A boat trailer's two side rails, steel boxes 80 mm deep, stand with their inner faces 1,240 mm apart and must be tied together at two places, with the tops level. In the middle of each tie a keel roller's bracket, 40 mm wide fore and aft, is welded on top. Brackets for the bunk posts are welded to its upright face, 565 mm each side of the centreline. At one of the two places the end of the drawbar, a box 50 mm wide and 90 mm deep, meets the middle of the front face with its top level. At worst half of a 670 kg boat rests on the one roller. The trailer is backed into the sea at every launch. Twenty ties a year.

Half the boat on the middle is 3.3 kN: 3,300 N x 1.24 m/4 = 1,020 N m. A 40 x 60 x 3 mm box on edge, with its rounded corners, has 8.7 cm³, so the stress is 117 MPa against the 235 of S235 steel. The 40 mm width also matches the roller's bracket, and the flat upright sides take the post brackets.

At 60 mm it is shallower than the rails, so with the tops level its end lands on the rail's side and can be welded all round; along the top the weld fills the groove at the rail's rounded corner. Both ends are plain square saw cuts at 1,240 mm.

Salt water calls for hot-dip galvanising inside and out, after the frame is welded. The rails close off both ends, so I drill a 16 mm hole right through top and underside, 20 mm from each end. A closed 60 x 40 mm box needs about 16 mm at each end for the zinc bath; 10 mm would be too small, and with holes in the underside alone, air would stay caught below the top. This way the air gets out whichever end hangs higher in the bath, and a tie can't be welded in the wrong way round. The lower holes later let sea water drain.

CAD program (CadQuery, mm):

```python
"""Cross member. Z runs along it from one end, and Y is up."""

import cadquery as cq

RAIL_X = 640
RAIL_SECTION = (40, 80, 3)
CROSS_SECTION = (40, 60, 3)
INNER_X = RAIL_X - RAIL_SECTION[0] / 2

w, h, wall = CROSS_SECTION
length = 2 * INNER_X

outer = (
    cq.Workplane("XY")
    .rect(w, h)
    .extrude(length)
    .edges("|Z")
    .fillet(1.5 * wall)
)
inner = (
    cq.Workplane("XY")
    .rect(w - 2 * wall, h - 2 * wall)
    .extrude(length)
    .edges("|Z")
    .fillet(0.5 * wall)
)

# drilled right through: zinc runs in and out below, and air leaves at the top
holes = (
    cq.Workplane("XZ")
    .pushPoints([(0, 20), (0, length - 20)])
    .circle(16 / 2)
    .extrude(h, both=True)
)

result = outer.cut(inner).cut(holes)
```
